- If a painting robot's control fails, this part catches the upper arm at one end of its swing; 600 a year, two in each robot.
- It lies in a ring groove in the arm's aluminium hub. Datum: the joint's axis. Groove: radius 72 to 96 mm, 44 mm deep, with a round end.
- A steel post that fills the groove's section to within 1.5 mm arrives with a flat, radial face. At first touch it is 80 mm from the groove's end, measured along the middle radius.
- Energy to absorb: about 265 J, once. The hub and post are designed for 22 kN.
- It may be replaced after a crash, but must stay put for years before one.
- Paint mist can enter through a 1 mm gap.

Polyurethane hardly changes volume, so a block that filled the groove would act like a solid. This one is 18 mm wide and 34 high in a groove of 24 × 44. At first touch the groove has 81,800 mm³ between the post and its round end, and the block takes up 49,300 of them. So the block can shorten by (81,800 − 49,300) / 1,056 = 31 mm before the groove is full.

At 60 Shore D I estimate a stroke of 29 mm at 22 kN for the 265 J. That leaves only 2 mm before the groove is full, rests on handbook stiffness and needs a drop test.

The block follows the groove's curve and lies against its outer wall and floor. The front face is radial, so the post meets it flat. The heel follows the groove's round end with 0.1 mm for glue, and only the heel is bonded, so that the rest can bulge freely.

It is milled from plate, since 600 a year don't pay for a mould.

The model, in CadQuery:

```python
"""J2 stop buffer."""

import math
import cadquery as cq


def polar(radius, angle, about=(0, 0)):
    return about[0] + radius * math.cos(math.radians(angle)), about[1] + radius * math.sin(math.radians(angle))


J2_STOP = dict(groove=(72, 96), buffer=(18, 34, 80))
BOND = 0.1

low, top = J2_STOP["groove"]
wide, high, length = J2_STOP["buffer"]

middle, half = (low + top) / 2, (top - low) / 2
bed = math.degrees((length - half) / middle)
inner, outer = low + BOND, top - BOND

buffer = (  # lies on the groove's floor and against its outer wall; only its round heel is bonded
    cq.Workplane("XY")
    .moveTo(inner, 0)
    .lineTo(outer, 0)
    .threePointArc(polar(outer, bed / 2), polar(outer, bed))
    .threePointArc(polar(half - BOND, bed + 90, polar(middle, bed)), polar(inner, bed))
    .threePointArc(polar(inner, bed / 2), (inner, 0))
    .close()
    .extrude(high)
    .cut(cq.Workplane("XY").circle(outer - wide).extrude(high))
)

result = buffer
```
